A drive wheel's hub is keyed on a 25 mm hydraulic motor shaft and must be held against the shaft's shoulder. This part passes the pull of an M8 screw, which goes into the shaft's end, to the hub. The datum is the flat floor of the hub's pocket: the pocket is 36 mm in diameter and 19.5 mm deep, its floor is open to 26 mm in the middle, with an 8 mm keyway that reaches 15.8 mm from the axis, and the shaft ends 1 mm below the floor. The screw is 20 mm long with a 13 mm head. A rubber bung fills the pocket's outer 9 mm near the wall and keeps most slurry out. We use 200 a year.

A plain disc does this job, laser-cut from 5 mm S355 plate and zinc plated. At 34 mm outside it drops into the 36 mm pocket with 1 mm all round and overlaps the 26 mm opening by 4 mm, and the end of the keyway by about 1 mm.

The shaft's end lies 1 mm below the pocket floor, so the disc bears on the hub alone and the screw really pulls the hub to its shoulder. The 5 mm thickness has to bridge the opening under the screw's preload. It still leaves 14 mm of the 20 mm screw in the shaft, after the 1 mm gap. The hole is 9 mm, the usual clearance for M8. Both faces are flat and alike, so it can't be fitted the wrong way round.

The model, in CadQuery:

```python
"""Hub washer."""

import cadquery as cq

HUB_WASHER = (34, 5)
CLEAR = {3: 3.4, 6: 6.6, 8: 9, 10: 11, 12: 13.5, 16: 17.5}

outside = HUB_WASHER[0]
bore = CLEAR[8]
height = HUB_WASHER[1]

result = cq.Workplane("XY").circle(outside / 2).circle(bore / 2).extrude(height)
```
